Design the water line across a robot's elbow: 390 MPa, with no sliding seals. The elbow turns from −145° to +60°. The datum is the elbow axis, which is y, with x forward and z up. At 0° the lower arm's axes and the forearm's coincide.

On the lower arm, the line starts at (112, 234, −127.5) and runs straight up. It is clamped at z = −90. On the elbow housing it ends at (98, 48, 230), pointing along −y. It is clamped before that at (54, 174, 130.5), where it leans back 30° from vertical.

A drum of 99 mm radius fills y = 160 to 246, and a disc closes it at y = 248. Fittings are 60° seats for 6 mm tube with M6 × 0.75 left-hand collars. Tube comes in 6 m lengths. Draw the line at +45°. Quantity 300 a year.

The tube is wound round the drum as a torsion spring. How close it may lie is set by its tightest position. At 112 mm radius and 2,505° in the drawn position, it closes to 104 mm at −145°, and its inside still clears the drum by 2 mm.

Those seven turns hold 4.9 m. Wound to lie free at mid-travel, the coil turns 102.5° either way, which costs 193,000 × 3 × 1.79 / 4,900 = 212 MPa on average, against a yield of 520. With its leads the tube is about 5.4 m long, so it needs no joint.

The turns move 60 mm along the axis, from y = 234 to 174. That is 8.6 mm a turn, so neighbouring turns of 6 mm tube do not touch.

The wall is 2 mm and, away from the end threads, yields right through only at 660 MPa. Both ends are threaded and coned at 59° to seal in their seats.

The model, in FreeCAD:

```python
"""Elbow coil, drawn at +45 degrees. The origin is the tube's tip on the lower arm, (112, 234, -127.5) from the elbow axis; x, y and z here are the lower arm's z, -x and -y."""

import math
import FreeCAD as App
import Part
from FreeCAD import Vector

PX = Vector(1, 0, 0)
NX = Vector(-1, 0, 0)
PY = Vector(0, 1, 0)
NY = Vector(0, -1, 0)
PZ = Vector(0, 0, 1)

POSE = {"U": 45}  # from: lower arm upright, forearm level, wrist straight
ORIGIN = Vector(0, 0, 0)
ELBOW_TOP = 208
TOP_PAD_Z = ELBOW_TOP + 3
TUBE_D, TUBE_WALL, TUBE_BEND = 6, 2, 35  # the bender's size next to 1/4 inch; collars, glands and clamps are all for this size
COLLAR_L = 14
CONE_TIP = 3.2
TUBE_CONE = 59
SEAT_DEPTH = 10
CLAMP = (20, 34, 14)
TEE = (44, 44, 28)
SMALL_UNION = (35, 19)
SPLINT_PITCH = 90
COIL_R = 112
COIL_RISE = 60
ELBOW_TURNS = 7
DISC_Z = COIL_RISE + 2 * CLAMP[2]
DISC_CLAMP = 90
ELBOW_CARRIER_Y = 155
ELBOW_CARRIER_T = 5
ELBOW_COIL_END = 30
ELBOW_PLATE_T = 5
ELBOW_TEE = (98, 36)


def tangent_arc(start, heading, end):
    """The arc that leaves a point along a unit vector and ends at another point."""
    chord = end - start
    length = chord.Length
    along = chord / length
    middle = start + (heading + along) * (length / (2 * (1 + heading.dot(along))))
    return Part.Arc(start, middle, end).toShape()


def coil_station(feed, angle, wrap):
    """A point of the coil's centre line and the way the tube runs there."""
    a = math.radians(angle)
    slope = COIL_RISE / (math.radians(wrap) * COIL_R) if 0 < angle < wrap else 0
    point = Vector(feed + COIL_R * math.sin(a), COIL_R * (1 - math.cos(a)), COIL_RISE * angle / wrap)
    return point, Vector(math.cos(a), math.sin(a), slope).normalize()


def coil_arcs(feed, wrap):
    """A coil's centre line as tangent arcs, two to a quarter turn; the pitch sets in and dies out over 3 degrees."""
    count, arcs = math.ceil(wrap / 90), []
    angles = [0, *[3 + (wrap - 6) * k / count for k in range(count + 1)], wrap]
    stations = [coil_station(feed, a, wrap) for a in angles]
    for (p, s), (q, t) in zip(stations, stations[1:]):
        chord, along = (q - p).Length, (q - p).dot(s + t)
        middle = (p + q + (s - t) * (chord ** 2 / (along + math.hypot(along, chord * (s - t).Length)))) / 2
        arcs += [tangent_arc(p, s, middle), tangent_arc(q, t * -1, middle)]
    return arcs


def coned(at, out, cone, length):
    """A threaded tube end with its cone."""
    flank = (TUBE_D - CONE_TIP) / 2 / math.tan(math.radians(cone / 2))
    tip = Part.makeCone(CONE_TIP / 2, TUBE_D / 2, flank, at, out)
    collar = Part.makeCylinder(TUBE_D / 2, length - flank, at + out * flank, out)
    bore = Part.makeCylinder(TUBE_D / 2 - TUBE_WALL, length, at, out)
    return tip.fuse(collar).cut(bore)


# Frames from the elbow axis, along the lower arm
ELBOW = App.Placement(ORIGIN, App.Rotation(PY, POSE["U"]))
ELBOW_TEE_AT = App.Placement(Vector(*ELBOW_TEE, TOP_PAD_Z + ELBOW_PLATE_T), App.Rotation(PZ, 90))
TEE_IN = Vector(TEE[0] / 2 - SEAT_DEPTH, 0, TEE[2] / 2)
COIL_FEED = DISC_CLAMP + (SPLINT_PITCH - SMALL_UNION[0]) / 2 + SEAT_DEPTH
ELBOW_COIL_AT = App.Placement(
    Vector(COIL_R, ELBOW_CARRIER_Y + ELBOW_CARRIER_T + DISC_Z - CLAMP[2], -COIL_FEED),
    App.Rotation(PZ, NX, NY, "XYZ"),
)
ELBOW_WRAP = 360 * ELBOW_TURNS + ELBOW_COIL_END - POSE["U"]

# The lead from the coil: straight ahead, then round the corners to the tee
tee = ELBOW_COIL_AT.inverse() * ELBOW * ELBOW_TEE_AT
start, heading = coil_station(COIL_FEED, ELBOW_WRAP, ELBOW_WRAP)
far = tee.multVec(TEE_IN)
corners = [start + heading * 190, tee.multVec(TEE_IN + Vector(62, 0, 0)), far]

edges = [Part.LineSegment(Vector(COLLAR_L, 0, 0), Vector(COIL_FEED, 0, 0)).toShape()]
edges += coil_arcs(COIL_FEED, ELBOW_WRAP)
for corner, following in zip(corners, corners[1:]):
    onward = (following - corner).normalize()
    setback = TUBE_BEND * math.tan(heading.getAngle(onward) / 2)
    bend_start, bend_end = corner - heading * setback, corner + onward * setback
    edges += [Part.LineSegment(start, bend_start).toShape(), tangent_arc(bend_start, heading, bend_end)]
    start, heading = bend_end, onward
edges.append(Part.LineSegment(start, far - heading * COLLAR_L).toShape())

path = Part.Wire(edges)
outside, inside = [
    path.makePipeShell([Part.Wire(Part.Circle(Vector(COLLAR_L, 0, 0), PX, r).toShape())], True, False)
    for r in (TUBE_D / 2, TUBE_D / 2 - TUBE_WALL)
]
line = outside.cut(inside)

result = line.multiFuse([coned(tip, inward, TUBE_CONE, COLLAR_L) for tip, inward in ((ORIGIN, PX), (far, heading * -1))])
Part.show(result)
```
